On the thumb lever of a gear shifter, a drive pawl has to rock freely by about 17° while it pushes a ratchet. The pin that carries it stands upright in a 4.5 mm hole of the lever's 2 mm steel arm; measured up from the arm's top face, the pawl lies from 4.95 to 7.95 mm with a 3.6 mm bore, and a spring with a 6.7 mm inside diameter fills the space below it. The ratchet pushes back with up to 270 N, 7.3 mm above the arm, the pin must never work loose, the pawl has to go on after the pin is fixed, and 500,000 are made a year.

The pin is a small stepped shaft, which cold heading makes from C10C wire with hardly any waste; the forming also hardens it. Zinc plating protects it.

A 4.44 mm tail passes through the arm and is riveted over into a 6.2 mm head, so it cannot work loose. If the tail alone carried the bending, 270 x 7.3 N·mm would give about 230 MPa; in fact the head and the collar, both 6.2 mm wide, also brace it against the arm.

The collar fills the space below the pawl. It guides the spring with 0.25 mm of room all round, and its shoulder carries the pawl.

The pawl turns on a 3.5 mm journal, with 0.1 mm of play in its bore. Above it, a turned groove of 2.3 mm diameter takes a standard clip, which leaves the pawl 0.1 mm of end play.

CAD program (OpenSCAD, mm):

```openscad
// Pawl pin, upright along Z. The arm's top face lies at z = -19.4 (THUMB_Z + THUMB_T).

$fn = 96;

THUMB_T = 2;
DRIVE_T = 3;
RETAINER_Z = -14.5;
THUMB_Z = -21.4;
PIN_D = 3.5;
COLLAR_D = 6.2;
RIVET_D = 4.5;
GROOVE_D = 2.3;  // groove for a DIN 6799 clip
GROOVE_W = 0.65;
PIN_GROOVE = RETAINER_Z + DRIVE_T + 0.15;

riveted = true;

// A round piece from its (radius, z) outline.
module lathe(profile) {
    rotate_extrude() polygon(profile);
}

function pawl_pin_outline(riveted) =
    let (
        r = RIVET_D / 2 - 0.03,
        top = THUMB_Z + THUMB_T,
        head = COLLAR_D / 2,
        high = 1.2,
        pin = PIN_D / 2,
        end = PIN_GROOVE + GROOVE_W + 1.2,
        tail = riveted
            ? [[0, THUMB_Z - high], [head, THUMB_Z - high], [head, THUMB_Z], [r, THUMB_Z]]
            : [for (x = [0, r]) [x, THUMB_Z - high * pow(head / r, 2)]]
    )
    concat(tail, [
        [r, top],
        [head, top],
        [head, RETAINER_Z - 0.2],
        [pin + 0.25, RETAINER_Z - 0.05],
        [pin, RETAINER_Z + 0.1],
        [pin, end - 0.2],
        [pin - 0.2, end],
        [0, end]
    ]);

module make_tube(outer, bore, length) {
    linear_extrude(length)
        difference() {
            circle(d = outer);
            circle(d = bore);
        }
}

difference() {
    lathe(pawl_pin_outline(riveted));
    translate([0, 0, PIN_GROOVE]) make_tube(2 * PIN_D, GROOVE_D, GROOVE_W);
}
```
